- One piece must hold motor, worm tip, screw bearing and rear clevis of an actuator. 20,000 a year.
- Datum: wheel's centre on the screw's axis; x forward. The worm's axis runs along y at z 28.31.
- Motor: face at y -46, pilot 22 x 2.5, two M4 threads at x ±19.5. Worm 16 across, y -14 to 14; tip in a bronze bush 9 across, 5 long, at y 18.
- Bearing 32 across, x -29 to -13.1, held forward by a DIN 472 circlip.
- Clevis head 31.9 across, x -33 to -29; behind it a 26 mm square, corners turned to 30, rolled -11.5° about x.
- Wheel 48.6 across, hub and circlips to x -8.7.
- A housing post 7.8 across passes at x -26, 22 mm off the axis, opposite the motor, parallel to a flat of the square.
- Loads: 4,000 N pull from bearing to clevis; 330 N along the worm.

The mesh depends on the distance between two crossing axes, so both must come from one piece. A380 die-cast suits 20,000 a year; the motor's face, pilot and bush seat are then cut in one set-up and the bearing's seat from them.

The die parts at the rear face of a 5 mm web. A barrel runs back from it and a lug for the worm's tip forward. The barrel is 38.4 mm across over the 32 mm seat, a wall of about 3 mm. A flat at 17.7 mm clears the housing post and leaves only about 1.5 mm there.

A pull presses on the groove's face: 4,000 / (π/4 × (33.7² - 32²)) = 46 MPa. It then reaches the barrel's floor, 5.4 mm thick, which hooks behind the clevis's head. The square hole in that floor keeps the clevis from turning.

The motor's flange is 5.5 mm thick, and its 17 mm hole lets the 16 mm worm through.

The model, in FreeCAD:

```python
"""Motor bracket."""

import math
import FreeCAD as App
import Part
from FreeCAD import Vector

REAR_D = 26
NECK_END = 27.4
SQUARE_D = 30
HEAD_REAR = 33
HEAD_FRONT = 37
EDGE = 0.5  # usual chamfer
MODULE = 2
TEETH = 22
WORM_D = 12
LEAD_ANGLE = math.degrees(math.asin(MODULE / WORM_D))
WORM_LEAD = math.pi * MODULE / math.cos(math.radians(LEAD_ANGLE))
WHEEL_D = TEETH * WORM_LEAD / math.pi
CENTRES = (WHEEL_D + WORM_D) / 2
WHEEL_X = 66
LEAN = 11.5  # the bracket's roll about x in its housing
MOTOR_FACE = 46
MOTOR_PILOT_D = 22
MOTOR_PILOT_L = 2.5
MOTOR_SCREW_X = 19.5
WEB_REAR, WEB_T, CAST_DRAFT = -14, 5, 1.5
FLANGE_T, FLANGE_SEAT, FLANGE_L, FLANGE_W, FLANGE_END_W = 5.5, 4, 51, 30, 13
SPOT_D, WORM_PASS_D, MOTOR_HOLE_D = 8, 17, 4.5
BARREL_D, BARREL_REAR, SQUARE_PLAY = 38.4, NECK_END + 0.2 - WHEEL_X, 0.15  # holds the rear clevis's head and the bearing
BARREL_FLAT, BARREL_FLAT_END = 17.7, -20.5  # clears the housing post
LUG_Y = 18
LUG_T = 6
LUG_W = 14
BUSH_D = 9
BEARING_X = HEAD_FRONT
BEARING_D = 32
BEARING_W = 15.9
END_PLAY = 0.2
BORE_GROOVE_D, BORE_GROOVE_W, BORE_CLIP_T = 33.7, 1.3, 1.2  # DIN 472
SCREW_X = BEARING_X + BEARING_W  # its shoulder
BORE_CLIP_X = SCREW_X + END_PLAY

X, Y, Z = Vector(1, 0, 0), Vector(0, 1, 0), Vector(0, 0, 1)


def tan(degrees):
    return math.tan(math.radians(degrees))


def polygon(points):
    return Part.makePolygon(points + points[:1])


def turned(profile):
    """An outline of (radius, z), revolved about z."""
    outline = polygon([Vector(r, 0, z) for r, z in profile])
    return Part.Face(outline).revolve(Vector(0, 0, 0), Z, 360)


def inset(points, distance):
    """The corners of a convex outline, counter-clockwise about x, with its sides moved inwards."""
    moved = []
    for i, point in enumerate(points):
        before = X.cross((point - points[i - 1]).normalize())
        after = X.cross((points(i + 1) if callable(points) else points[(i + 1) % len(points)]) - point).normalize()
        moved.append(point + (before + after) * (distance / (1 + before.dot(after))))
    return moved


def round_cornered(centre, half_y, half_z, cut, depth):
    """A rectangle across x with an arc at each corner, which takes cut off the sides and passes depth inside both."""
    corners = []
    for sy, sz in ((1, 1), (-1, 1), (-1, -1), (1, -1)):
        on_side = centre + Vector(0, sy * half_y, sz * (half_z - cut))
        middle = centre + Vector(0, sy * (half_y - depth), sz * (half_z - depth))
        on_end = centre + Vector(0, sy * (half_y - cut), sz * half_z)
        corners.append((on_side, middle, on_end) if sy == sz else (on_end, middle, on_side))
    edges = []
    for i, (start, middle, end) in enumerate(corners):
        edges.append(Part.Arc(start, middle, end).toShape())
        edges.append(Part.LineSegment(end, corners[(i + 1) % 4][0]).toShape())
    return Part.Wire(edges)


def upright(shape):
    """Turned to the housing's y and z in the bracket, which the square and the barrel's flat follow."""
    return shape.rotated(Vector(0, 0, 0), X, -LEAN)


SEAT_FLOOR_X, WEB_FRONT = HEAD_REAR - WHEEL_X, WEB_REAR + WEB_T


def square_hole():
    """For the rear clevis's square, through the barrel's floor."""
    sections = []
    for x, grow in ((BARREL_REAR, 2 * WEB_T * tan(CAST_DRAFT)), (SEAT_FLOOR_X + EDGE, 0)):
        radius = (SQUARE_D + grow) / 2 + SQUARE_PLAY
        half = (REAR_D + grow) / 2 + SQUARE_PLAY
        cut = half - math.sqrt(radius**2 - half**2)
        sections.append(round_cornered(Vector(x, 0, 0), half, half, cut, half - radius / math.sqrt(2)))
    return upright(Part.makeLoft(sections, True, True))


def bracket_casting(stock=0.0):
    """The casting's outside, before any hole is taken out; the die parts at the web's rear face. stock is what stands on the motor's face for cutting, and is 0 for the finished bracket."""
    face, back, half = -MOTOR_FACE, FLANGE_T - MOTOR_FACE, FLANGE_L / 2
    barrel = BARREL_D / 2

    side = [(-half, FLANGE_END_W / 2), (WEB_REAR, FLANGE_W / 2), (MOTOR_PILOT_D / 3, FLANGE_W / 2 - 0.5), (half, FLANGE_END_W / 2)]
    outline = side + [(x, -z) for x, z in reversed(side)]
    flange = Part.Face(polygon([Vector(x, face - 2, CENTRES + z) for x, z in outline])).extrude(Vector(0, FLANGE_T + 4, 0))

    def lean(x):
        return (half - WEB_REAR - abs(x - WEB_REAR)) * tan(1)

    ends = (-half, WEB_REAR, half)
    thickness = [Vector(x, face - (stock + lean(x) if stock else 0), 0) for x in ends]
    thickness += [Vector(x, back - lean(WEB_REAR) + lean(x), 0) for x in reversed(ends)]
    flange = flange.common(Part.Face(polygon(thickness)).extrude(Vector(0, 0, 2 * CENTRES)))

    foot, top = FLANGE_W / 2 - 1, LUG_Y + LUG_T / 2 + 1
    corners = [Vector(WEB_REAR, y, z) for y, z in (
        (back - 2, CENTRES - foot), (-0.8 * barrel, -barrel / 2), (0.9 * barrel, 0), (top, CENTRES - LUG_W / 2 - 1),
        (top, CENTRES + LUG_W / 2 + 1), (back - 2, CENTRES + foot))]
    draft = WEB_T * tan(CAST_DRAFT)
    front = [p + Vector(WEB_T, 0, 0) for p in inset(corners, draft)]
    web = Part.makeLoft([polygon(corners), polygon(front)], True, True)
    web_round = Part.makeCone(barrel, barrel - draft, WEB_T, Vector(WEB_REAR, 0, 0), X)

    length = WEB_REAR - BARREL_REAR
    body = Part.makeCone(barrel, barrel - length * tan(CAST_DRAFT), length, Vector(WEB_REAR, 0, 0), -X)
    low = BARREL_FLAT - (BARREL_FLAT_END - BARREL_REAR) * tan(1)
    flat = polygon([Vector(x, y, -barrel) for x, y in (
        (BARREL_REAR, low), (BARREL_FLAT_END, BARREL_FLAT), (BARREL_FLAT_END + barrel - BARREL_FLAT, barrel), (BARREL_REAR, barrel))])
    body = body.cut(upright(Part.Face(flat).extrude(Vector(0, 0, 2 * barrel))))

    # lug for the worm's tip
    length = LUG_W / 2 - WEB_REAR
    sections = []
    for x, draft in ((WEB_REAR, 0), (WEB_REAR + length, length * tan(CAST_DRAFT))):
        radius = 1.5 - draft
        sections.append(round_cornered(Vector(x, LUG_Y, CENTRES), (LUG_T + 0.6) / 2 - draft, (LUG_W + 0.6) / 2 - draft,
                                       radius, radius * (1 - math.sqrt(0.5))))
    lug = Part.makeLoft(sections, True, True)

    return body.multiFuse([web_round, web, lug, flange]).removeSplitter()


face = App.Placement(Vector(0, -MOTOR_FACE, CENTRES), App.Rotation(X, -90))
pilot, seat, mouth = MOTOR_PILOT_D / 2 + 0.01, MOTOR_PILOT_L + 0.3, MOTOR_FACE + LUG_Y - LUG_T
motor_bore = turned([(0, 0), (pilot + EDGE, 0), (pilot, EDGE), (pilot, seat), (WORM_PASS_D / 2, seat), (WORM_PASS_D / 2, FLANGE_T), (0, FLANGE_T)])
holes = [
    motor_bore.transformed(face.toMatrix()),
    Part.makeCylinder(BUSH_D / 2, 2 * LUG_T, Vector(0, mouth - MOTOR_FACE, CENTRES), Y),
]
for way in (-1, 1):
    screw = Vector(way * MOTOR_SCREW_X, -MOTOR_FACE, CENTRES)
    holes.append(Part.makeCylinder(MOTOR_HOLE_D / 2, FLANGE_T, screw, Y))
    holes.append(Part.makeCylinder(SPOT_D / 2, FLANGE_T - FLANGE_SEAT, screw + Y * FLANGE_SEAT, Y))
seat, groove, clip = BEARING_D / 2, BORE_GROOVE_D / 2, BORE_CLIP_X + BORE_CLIP_T - WHEEL_X
bearing_bore = turned([(0, SEAT_FLOOR_X), (seat, SEAT_FLOOR_X), (seat, clip - BORE_GROOVE_W), (groove, clip - BORE_GROOVE_W), (groove, clip), (seat, clip),
                       (seat, WEB_FRONT - EDGE), (seat + EDGE, WEB_FRONT), (0, WEB_FRONT)])
holes.append(bearing_bore.rotated(Vector(0, 0, 0), Y, 90))
holes.append(square_hole())

bracket = bracket_casting()
for hole in holes:
    bracket = bracket.cut(hole)

result = bracket.removeSplitter()
Part.show(result)
```
